- Stiffens the edge of a thin finned wall on an oil-filled transformer tank, outdoors.
- The wall is 1.52 mm sheet. Datum: the outer side of its last fin. The sheet runs on flat for 28.6 mm and ends there. The fin is 900 high, the sheet 920.
- At that end a header plate, 4.76 thick, meets the sheet from the oil side. Sheet, header plate and this part share one edge weld.
- Oil at up to 0.43 bar forces the header plate, 323 wide, away from the wall. Half of that load, 7 N per mm of height, pulls on the shared weld.
- The outer face of the sheet is free for the part.
- 800 needed a year.

The bare sheet cannot carry this edge. With 7 N/mm acting 28.6 from the fin, 1.52 sheet would bend at 6 x 7 x 28.6 / 1.52² = 520 MPa, more than twice the yield of S235. A flat bar 4.76 thick on its outer face brings that to 6 x 7 x 28.6 / 4.76² = 53 MPa, even if the sheet helps not at all. That leaves room for the bending that the header plate also passes into the joint.

I take 4.76 because the header plate has the same thickness, so the shared edge weld has equal metal on both sides of the thin sheet. The width of 28.575 fills the flat from fin to edge, so the bar reaches the fin's root. It must be welded there as well: the 53 MPa counts on a bar held at the fin, and without that weld the bending there falls on the thin sheet. It is 900 long, like the fin.

Flat bar of that width is bought and sawn to length, with no other work before welding and painting.

CAD program (build123d, mm):

```python
"""Header strip. Welded to the last fin's root, and in one edge weld to the wall and the header plate.

Origin in the middle of its back, which lies on the sheet at z = 0; the fin's outer side is at x = 14.2875, and the height runs along y.
"""

from build123d import *

FIN_H = 900
END_EDGE = 28.575
HEADER_T = 4.76
HEADER_STRIP = (END_EDGE, FIN_H, HEADER_T)  # doubles the end wall from its last fin to the header's seam


def plate(length, width, thickness, holes=(), corner=0):
    """A flat piece on z = 0, with holes as (x, y, diameter)."""
    with BuildPart() as piece:
        with BuildSketch() as blank:
            Rectangle(length, width)
            if corner:
                fillet(blank.vertices(), corner)
            for x, y, diameter in holes:
                with Locations((x, y)):
                    Circle(diameter / 2, mode=Mode.SUBTRACT)
        extrude(amount=thickness)
    return piece.part


result = plate(*HEADER_STRIP)
```
